The feet of an indoor trainer are cut from rectangular steel tube, and the open ends need closing.

1. Tube: 65 x 20 mm outside, 3 mm wall, 4 mm outside corner radius, 1 mm inside.
2. Close the end flush, so that no one catches a hand on the cut edge of the bore.
3. Go in by hand or with a light mallet, and stay in when the trainer is dragged about. No glue or screws.
4. Pegs of the floor pads stand inside the tube from 19 mm behind its end.
5. Sweat, floor cleaner and room temperature.
6. Four per trainer, 40,000 a year.

Tube bores vary, and the bung must hold by its own squeeze, so I press-mould it in EPDM rubber, which also stands sweat and cleaner.

The bore is 59 x 14 mm. The bung's outer face is 60 x 15 mm, half a millimetre too big on every side, and that squeeze holds it. The sides lean in by 3 degrees, so over its 10 mm length the bung shrinks to just under the bore's size. The inner end therefore starts without force and the grip builds up as it goes home. The same lean lets it out of the mould.

It is hollow from the inner end, with a 2.5 mm floor and walls of 2 to 2.5 mm. A solid block of rubber would be much harder to squeeze in, and would use more material. At 10 mm deep it stays 9 mm clear of the pegs.

The part in FreeCAD (millimetres):

```python
"""Tube bung."""

import math

import FreeCAD as App
import Part
from FreeCAD import Vector

TUBE_W, TUBE_H, TUBE_WALL, TUBE_R = 65, 20, 3, 4
BUNG_L, BUNG_WALL, BUNG_GRIP = 10, 2.5, 0.5
CAST_DRAFT = 3


def drafted_block(length, width, radius, height, draft):
    """Block with rounded corners on the XY plane, narrowing upwards."""
    d = height * math.tan(math.radians(draft))
    x, y = length / 2, width / 2
    cx, cy = x - radius, y - radius  # corner centres

    along_x = Part.makePolygon([
        Vector(-x, -cy, 0),
        Vector(x, -cy, 0),
        Vector(x - d, -cy, height),
        Vector(-x + d, -cy, height),
        Vector(-x, -cy, 0),
    ])
    along_y = Part.makePolygon([
        Vector(-cx, -y, 0),
        Vector(-cx, y, 0),
        Vector(-cx, y - d, height),
        Vector(-cx, -y + d, height),
        Vector(-cx, -y, 0),
    ])
    core = Part.Face(along_x).extrude(Vector(0, 2 * cy, 0))
    parts = [Part.Face(along_y).extrude(Vector(2 * cx, 0, 0))]

    # quarter cones round the corners
    for px, py, angle in ((cx, cy, 0), (-cx, cy, 90), (-cx, -cy, 180), (cx, -cy, 270)):
        corner = Part.makeCone(radius, radius - d, height, Vector(0, 0, 0), Vector(0, 0, 1), 90)
        corner.rotate(Vector(0, 0, 0), Vector(0, 0, 1), angle)
        corner.translate(Vector(px, py, 0))
        parts.append(corner)

    return core.multiFuse(parts).removeSplitter()


inset = TUBE_WALL - BUNG_GRIP
outline = drafted_block(
    TUBE_W - 2 * inset,
    TUBE_H - 2 * inset,
    TUBE_R - inset,
    BUNG_L,
    CAST_DRAFT,
)
cavity = drafted_block(
    TUBE_W - 2 * (inset + BUNG_WALL),
    TUBE_H - 2 * (inset + BUNG_WALL),
    1,
    BUNG_L - BUNG_WALL,
    1,
)
# the cavity narrows downwards from the top face
cavity.rotate(Vector(0, 0, 0), Vector(1, 0, 0), 180)
cavity.translate(Vector(0, 0, BUNG_L))

bung = outline.cut(cavity)

result = bung
Part.show(result)
```
